In the disc clamp of a CNC rotary table, four brake discs turn with the spindle, and between each two of them stands a fixed disc 0.4 mm thick that must have 0.1 mm free on either side while the clamp is open. This part keeps two neighbouring brake discs apart at their centres, which are solid out to 56 mm across and continue there as spokes that must stay free to flex; with three in a table, 3,600 are needed a year. It goes round the spindle's 35 mm neck and lets through eight M5 screws and two opposite 5 mm pins, midway between screws, all on a 46 mm circle; the screws clamp the dry pack, which passes up to 230 N m to the spindle.

The thickness follows from the gap: 0.4 + 2 × 0.1 = 0.6 mm. Hardened spring steel strip is rolled evenly to that size, and laser cutting leaves its faces alone, so nothing has to be ground.

One full ring replaces eight loose washers at each level, and the fitter threads on three pieces instead of 24. It also gives the screws a broad face to clamp. That matters because the spacer nearest the spindle's shoulder has three of the four discs behind it, with up to 230 × 3/4 = 173 N m to pass on.

The outside is 56 mm. A larger ring would grip the roots of the spokes and stiffen them. The bore of 35.3 mm slips over the neck, and the holes are 5.5 mm for the screws and 5.2 mm for the pins. These are slotted spring pins, at least 5.4 mm across until they are driven, so the ring won't slip over pins that already stand in the spindle: the pack goes on first, and the pins are driven through it. The screws alone would let a ring lie 0.25 mm out of line, and a pin driven down to 5 mm has only 0.1 mm to spare all round. So the fitter stacks the pack over two plain 5 mm rods set in the spindle's pin holes, tightens the screws, and then drives a pin in place of each rod. The narrowest web, outside the screw holes, is 2.25 mm, well over the sheet's thickness.

CAD program (build123d, mm):

```python
"""Inner spacer."""

from math import cos, radians, sin
from typing import NamedTuple
from build123d import *

Z = Vector(0, 0, 1)
PITCH = {3: 0.5, 4: 0.7, 5: 0.8, 6: 1, 8: 1.25}
CLEAR = {3: 3.4, 4: 4.5, 5: 5.5, 6: 6.6}


class Holes(NamedTuple):
    """Like holes: their mouths, the way in, diameter and depth; pitch if tapped, sink if counterbored."""
    at: list
    way: Vector
    d: float
    depth: float
    pitch: float = 0
    sink: tuple = ()
    reamed: bool = False


def tapped(at, way, m, depth):
    return Holes(at, way, m, depth, PITCH[m])


def circle(d, angles, z=0):
    return [Vector(d / 2 * cos(radians(a)), d / 2 * sin(radians(a)), z) for a in angles]


def spaced(n, first=0):
    return [first + 360 * k / n for k in range(n)]


TAIL_SEAL = (35, 52, 7)
NECK_D = TAIL_SEAL[0]
BRAKE_Y = 123
DISC_T = 0.4
SPACER_T = 0.6
HUB_CIRCLE = 46
SPOKES = 8
SPOKE_ROOT_D = 56
SHIM_T = 1.2  # the shim is ground to suit, so that the brake discs stand midway between the fixed ones
DISC_GAP = (SPACER_T - DISC_T) / 2
SHIM_Y = BRAKE_Y + DISC_GAP - SHIM_T
HUB_TAPS = tapped(circle(HUB_CIRCLE, spaced(SPOKES), SHIM_Y), -Z, 5, 11)
TAIL_DOWEL_HOLES = Holes(circle(HUB_CIRCLE, spaced(2, 180 / SPOKES), SHIM_Y), -Z, 5, 12)  # for spring pins, driven once the pack is screwed down


def at_z(holes, z):
    return [Vector(p.X, p.Y, z) for p in holes.at]


def flat_ring(d, hole, thickness, *hole_groups):
    with BuildPart() as ring:
        with BuildSketch():
            Circle(d / 2)
            Circle(hole / 2, mode=Mode.SUBTRACT)
            for places, size in hole_groups:
                with Locations(*places):
                    Circle(size / 2, mode=Mode.SUBTRACT)
        extrude(amount=thickness)
    return ring.part


d = SPOKE_ROOT_D
thickness = SPACER_T

result = flat_ring(d, NECK_D + 0.3, thickness, (at_z(HUB_TAPS, 0), CLEAR[5]), (at_z(TAIL_DOWEL_HOLES, 0), TAIL_DOWEL_HOLES.d + 0.2))
```
